Two round bus sockets stand side by side on a circuit board, behind a steel panel. Their thin metal lugs have plain holes, so something behind them must take the screws and help hold the sockets when a plug is pushed in with up to 50 N.

Datum: x from midway between the sockets, y back from the lugs' rear face, z up from the board's top.
- Lug holes at x ±11, z 19.8; M2.5 x 6 screws come from the front through 1 mm of panel and 0.5 mm of lug.
- Socket bodies: 16 wide, 15.4 high, centred on x ±11, running back from y 0.
- Neighbouring connectors begin at x -22.7 and x 24; a lid lies at z 32.
- The part stands on the 1.6 mm board, is held there, and connects the panel to the board's earth.
- A steel floor lies 5.6 mm below the board's top.

Needed: 20,000 a year.

A bridge over both sockets does the job in one piece: a strip behind the lugs and a leg down each side. It is 0.8 mm DC01 from a progressive die, tin plated so that the legs can be soldered and make the earth connection.

The strip runs from z 16 to 28. That clears the socket bodies by 0.6 mm and surrounds the screw holes. At 42 mm wide it stays inside the neighbouring connectors, and its legs pass the sockets with 1.2 mm to spare.

Sheet of 0.8 mm holds less than two turns of an M2.5 thread. Each hole is therefore drawn into a collar 1.7 mm long, which gives nearly four.

The ends fold back 7.5 mm, and the legs under them are 4.5 mm wide. Each leg narrows to a 1.6 mm pin that reaches 3.4 mm below the board's top: through the board for solder, and 2.2 mm short of the floor.

The model, in CadQuery:

```python
"""Connector cover. Backs the sunken panel and takes the bus sockets' screws; its legs are soldered in and earth it."""

import cadquery as cq

LEAD_L = 3.4
BUS_PITCH = 22
BUS_SCREW_H = 19.8
COVER_T, COVER_W, COVER_H, COVER_TOP, COVER_BACK, COVER_COLLAR_H = 0.8, 42, 12, 28, 7.5, 0.9
COVER_LEG, COVER_PIN = 4.5, 1.6
COVER_LEADS = [(s * (COVER_W - COVER_T) / 2, COVER_BACK - COVER_LEG / 2) for s in (-1, 1)], 1.8
UP = (True, True, False)


def block(width, front, r):
    """Block from front to the cover's back, its two front corners rounded."""
    return (
        cq.Workplane("XY", origin=(0, front, COVER_TOP - COVER_H))
        .box(width, COVER_BACK - front, COVER_H, centered=(True, False, False))
        .edges("|Z and <Y")
        .fillet(r)
    )


# sheet bent to a U, with an inside radius of its own thickness
cover = block(COVER_W, 0, 2 * COVER_T).cut(block(COVER_W - 2 * COVER_T, COVER_T, COVER_T))

leads = cq.Workplane("XY").pushPoints(COVER_LEADS[0])
cover = cover.union(leads.box(COVER_T, COVER_LEG, COVER_TOP, centered=UP))
cover = cover.union(leads.box(COVER_T, COVER_PIN, 2 * LEAD_L))

screws = cq.Workplane("XZ", origin=(0, 0, BUS_SCREW_H)).pushPoints([(s * BUS_PITCH / 2, 0) for s in (-1, 1)])
cover = cover.union(screws.circle((2.5 + COVER_T) / 2).extrude(-(COVER_T + COVER_COLLAR_H)))
cover = cover.cut(screws.circle(2.5 / 2).extrude(-(COVER_T + COVER_COLLAR_H)))

result = cover
```
